This hollow shaft joins a joint motor's rotor to its reducer in a robot arm. Distances run rearward from the reducer's input face.

- Reducer input: 42 mm outside, 29 mm bore, six M3 threads on a 35.5 mm circle.
- Magnet ring: bore 51, from 1 to 18 mm, bonded.
- Bearing: bore 50, from 23.5 to 30.5 mm, bonded.
- Brake disc: bore 50.04 with two flats 48.06 apart, at 33.5 to 35.5 mm; it must slide.
- Shaft end at 44 mm. A bearing carrier and an encoder hub, both 42.96 mm outside, are bonded into the last 11.5 mm.
- An 18 mm cable tube, which turns slowly with the reducer's output, runs through the middle.

The motor gives 1.4 N m, the brake 2 N m, at 2,400 rpm. Two per robot, 100 a year.

Torque is only 2 N m, so fits and concentricity decide. I turn the shaft from 6061, which keeps inertia low.

A 3 mm deep cup centres it on the reducer's 42 mm input, and a 4 mm web with six 3.4 mm holes is screwed there. The web's 29 mm bore clears the cable tube by 5.5 mm all round. A 55 mm collar stops the magnet ring at 1 mm.

Behind it the seat steps from 51 to 50 mm, so the ring slides over the bearing journal during assembly. The bore is 42 mm, opening to 43 mm at the rear for the bonded parts. Two flats, 48 mm apart and 13 mm long, are milled from the end and drive the brake disc while it slides. The tube's thinnest wall is there: (48 - 43) / 2 = 2.5 mm. The web has less between each screw hole and its bore: (35.5 - 3.4 - 29) / 2 = 1.55 mm. That is enough, as 2 N m puts only 2,000 / 17.75 / 6 = 19 N on each screw.

The part in FreeCAD (millimetres):

```python
"""Rotor shaft large.

z = 0 is the reducer's seat in the drive housing, and +z points to the reducer's output.
The reducer's input face, from which the brief measures rearward, lies at z = -33.5.
"""

import FreeCAD as App
import Part
from FreeCAD import Vector
import math

CLEAR = {3: 3.4, 4: 4.5, 5: 5.5, 6: 6.6, 8: 9}
SLIP = 0.03
LEAD_IN = 0.5

# reducer
gear_out, gear_length, gear_bore = 21, 55.5, 29
gear_in_d, gear_in_pcd = 42, 35.5

# motor
motor_stack, motor_length, motor_bore = 13, 24, 51

# frame
bearing_d, shaft_bore, mouth_d, flats = 50, 42, 43, 48

MAGNET_LAP = 2
SEAT_T = 6.5
BEARING_B = 7
BRAKE_L = 13
SHAFT_CUP, SHAFT_WEB, FLATS_L = 3, 4, 13
TUBE_SEAT = (4.5, 11.5)

# heights
input_z = gear_out + 1 - gear_length
stack_top = input_z - 3
stack_foot = stack_top - motor_stack
rear = stack_foot - (motor_length - motor_stack) / 2 - 2.5
brake = rear - SEAT_T
shaft_end = brake - BRAKE_L - 0.5


def broken(profile):
    """A turned profile's points (r, z); a third number chamfers that corner."""
    points = []
    for before, corner, after in zip(profile[-1:] + profile, profile, profile[1:] + profile[:1]):
        at = Vector(corner[0], 0, corner[1])
        if len(corner) > 2:
            for p in (before, after):
                step = Vector(p[0], 0, p[1]) - at
                step.normalize()
                points.append(at + step * corner[2])
        else:
            points.append(at)
    return points


seat, journal, collar = (motor_bore - SLIP) / 2, (bearing_d - SLIP) / 2, motor_bore / 2 + 2
shoulder, lip, web, step_z = stack_top + MAGNET_LAP, input_z + SHAFT_CUP, input_z - SHAFT_WEB, brake + BEARING_B

rotor_shaft_profile = [
    (collar, lip, LEAD_IN),
    (collar, shoulder),
    (seat, shoulder),
    (seat, step_z),
    (journal, step_z),
    (journal, shaft_end, LEAD_IN),
    (mouth_d / 2, shaft_end, 0.3),
    (mouth_d / 2, shaft_end + TUBE_SEAT[1]),
    (shaft_bore / 2, shaft_end + TUBE_SEAT[1]),
    (shaft_bore / 2, web),
    (gear_bore / 2, web),
    (gear_bore / 2, input_z),
    (gear_in_d / 2 + 0.01, input_z),
    (gear_in_d / 2 + 0.01, lip, 0.3),
]

points = broken(rotor_shaft_profile)
half_section = Part.Face(Part.makePolygon(points + points[:1]))
shaft = half_section.revolve(Vector(0, 0, 0), Vector(0, 0, 1), 360)

cuts = []
for k in range(6):
    a = math.radians(60 * k)
    foot = Vector(gear_in_pcd / 2 * math.cos(a), gear_in_pcd / 2 * math.sin(a), web - 0.5)
    cuts.append(Part.makeCylinder(CLEAR[3] / 2, SHAFT_WEB + 1, foot))

# flats for the brake disc
for x in (flats / 2, -flats / 2 - 4):
    cuts.append(Part.makeBox(4, flats, FLATS_L, Vector(x, -flats / 2, shaft_end)))

result = shaft.cut(cuts).removeSplitter()
Part.show(result)
```
